- Leads hot compound up inside an applicator arm and guides a sliding lance.
- Datum: top face of the arm's root block, on which the pipe stands.
- A cap plate, 12 mm thick, has its top at 852 mm and a hole of 40.3 mm for the pipe.
- The lance's piston is 34.7 mm across. Its O-ring, 30 × 3 mm, sits on a 30.3 mm groove root and should be squeezed by about a fifth. It slides 300 mm and is fitted from the top.
- A gland with a 34.6 mm spigot reaches into the pipe, to 30 mm below the cap's top.
- A heating sleeve of 41 mm bore slides over it.
- 6 bar; 180 °C, at most 220 °C, while the arm around it stays cooler.
- Two a year.

The O-ring needs a smooth, true bore over 300 mm of travel. Honing two pipes a year makes no sense, so I saw the piece from cylinder tube in S235, whose 35 mm bore is finished as sold. That bore squeezes the ring from 3 to 2.35 mm, about 22 %. With 40 mm outside, the wall is 2.5 mm, and 6 bar causes only 0.6 × 35 / 5 = 4 MPa.

Heat decides how it is held. From 20 to 220 °C, 849 mm of steel grows by 849 × 0.000012 × 200 = 2 mm. If both ends were welded, pipe and arm would strain each other. So only the foot is welded, and the pipe ends 3 mm below the cap's top, free to slide in its hole.

The loose O-ring measures 36.3 mm across. The mouth is opened to 36.5 mm and narrows over 2 mm in a ground ramp of about 20°, so the ring goes in without being cut.

CAD program (CadQuery, mm):

```python
"""Stand pipe. Smooth-bore cylinder tube (EN 10305-2, bore H9, Ra 0.8), welded to the root only, and free to grow in the cap."""

import cadquery as cq

PLATE_T = 12
ARM_Z = 830
ARM_TOP = 1715
ROOT_H = 90
STAND_PIPE_D = 40
STAND_PIPE_BORE = 35
GROWTH = 3
MOUTH = (0.75, 2)
CAP_Z = ARM_TOP + PLATE_T


def profile(*corners):
    """Half the section of a turned piece, from (diameter, z) corners."""
    return cq.Workplane("XZ").polyline([(d / 2, z) for d, z in corners]).close()


size = CAP_Z - GROWTH - ARM_Z - ROOT_H / 2
pipe = profile(
    (STAND_PIPE_BORE, 0),
    (STAND_PIPE_D, 0),
    (STAND_PIPE_D, size),
    (STAND_PIPE_BORE + 2 * MOUTH[0], size),
    (STAND_PIPE_BORE, size - MOUTH[1]),
).revolve(360, (0, 0, 0), (0, 1, 0))

result = pipe
```
